Between a toy quadcopter's rotor shaft and its push-on propeller sits this small adapter. Take the top of the upper bush as datum. The steel shaft stands 7.8 mm out of it: 2 mm thick, then 1.6 mm over the last 4 mm, with a knurl 3 mm long and 1.8 mm over its teeth. The adapter goes on once, by pressing, and must stop 0.2 mm above the bush. The propeller has to seat at 13.2 mm; its hub is 6.3 mm outside and 11 mm deep, and a 1.4 mm tapping screw enters 4 mm from the top. The propeller is changed often by parents, must turn with the shaft at up to 7 mN m, and pulls up with 0.5 N. Yearly need: 400,000.

Pressed onto a knurl and screwed into again and again, the adapter needs a tough plastic that slides on bronze, so it is moulded in acetal. It is 13 mm long, from 0.2 mm over the bush to the propeller's seat.

The stem is 4.4 mm across with one flat 1.8 mm from the axis. The flat takes the torque, so the screw only holds the propeller down. A draft of 0.6° helps the propeller slide on. A flange 5.2 mm wide at the foot rests on the bush when the rotor stands still.

From below, the bore is 1.98 mm and then 1.55 mm for the knurl. It ends 7.6 mm from the foot, where the shaft's tip bottoms, and that sets the 0.2 mm gap without a gauge. The wider part runs 0.2 mm past the shaft's shoulder, so the shoulder can't stop the press early. From above, a 1.1 mm pilot goes 4.6 mm deep, which leaves 0.8 mm of solid between the two holes.

The model, in FreeCAD:

```python
"""Propeller adapter. Its foot is at z = 0, which is 0.2 mm above the top of the upper bush.

The heights of motor, shaft and bush below, and ADAPTER_BOTTOM, count from the seam between the drone's two shells.
"""

import math

import FreeCAD as App
import Part
from FreeCAD import Vector

LEAST_DRAFT = 0.6
PILOT_D = 1.1
PILOT_DEPTH = 4.6
MOTOR_LENGTH = 20
MOTOR_FACE = -2.5
MOTOR_TOP = MOTOR_FACE + MOTOR_LENGTH
PRESS = 0.05
SNUG = 0.02
SHAFT_D = 2
SHAFT_LENGTH = 33
SHAFT_BOTTOM = -7.5
SPIGOT_D = 1.6
SPIGOT_LENGTH = 4
BUSH_LENGTH = 2
BUSH_PROUD = 0.2
END_FLOAT = 0.4
UPPER_BUSH = MOTOR_TOP + BUSH_PROUD - BUSH_LENGTH
ADAPTER_D, ADAPTER_FLAT, ADAPTER_LENGTH, ADAPTER_FLANGE_D, ADAPTER_FLANGE = 4.4, 1.8, 13, 5.2, 1.3
ADAPTER_BOTTOM = UPPER_BUSH + BUSH_LENGTH + END_FLOAT / 2
ADAPTER_BORE = SHAFT_BOTTOM + SHAFT_LENGTH - ADAPTER_BOTTOM  # the shaft's end bottoms here, which leaves the end float


# The stem is round with one flat, and narrows upward all round
stem_length = ADAPTER_LENGTH - ADAPTER_FLANGE
narrowing = stem_length * math.tan(math.radians(LEAST_DRAFT))
stem = Part.makeCone(ADAPTER_D / 2, ADAPTER_D / 2 - narrowing, stem_length, Vector(0, 0, ADAPTER_FLANGE))
beyond_flat = Part.Face(Part.makePolygon([
    Vector(ADAPTER_FLAT, -3, ADAPTER_FLANGE),
    Vector(ADAPTER_FLAT + 2, -3, ADAPTER_FLANGE),
    Vector(ADAPTER_FLAT + 2, -3, ADAPTER_LENGTH),
    Vector(ADAPTER_FLAT - narrowing, -3, ADAPTER_LENGTH),
    Vector(ADAPTER_FLAT, -3, ADAPTER_FLANGE),
])).extrude(Vector(0, 6, 0))
stem = stem.cut(beyond_flat)

adapter = Part.makeCylinder(ADAPTER_FLANGE_D / 2, ADAPTER_FLANGE).fuse(stem).removeSplitter()
top_edges = [e for e in adapter.Edges if e.CenterOfMass.z > ADAPTER_LENGTH - 0.001]
adapter = adapter.makeChamfer(0.3, top_edges)

pilot = Part.makeCylinder(PILOT_D / 2, PILOT_DEPTH, Vector(0, 0, ADAPTER_LENGTH - PILOT_DEPTH))
spigot_bore = Part.makeCylinder((SPIGOT_D - PRESS) / 2, ADAPTER_BORE)
shaft_bore = Part.makeCylinder((SHAFT_D - SNUG) / 2, ADAPTER_BORE - SPIGOT_LENGTH + 0.2)
sink_radius = SHAFT_D / 2 + 0.2
countersink = Part.makeCone(sink_radius, 0, sink_radius / math.tan(math.radians(60 / 2)))
for hole in (pilot, spigot_bore, shaft_bore, countersink):
    adapter = adapter.cut(hole)

result = adapter.removeSplitter()
Part.show(result)
```
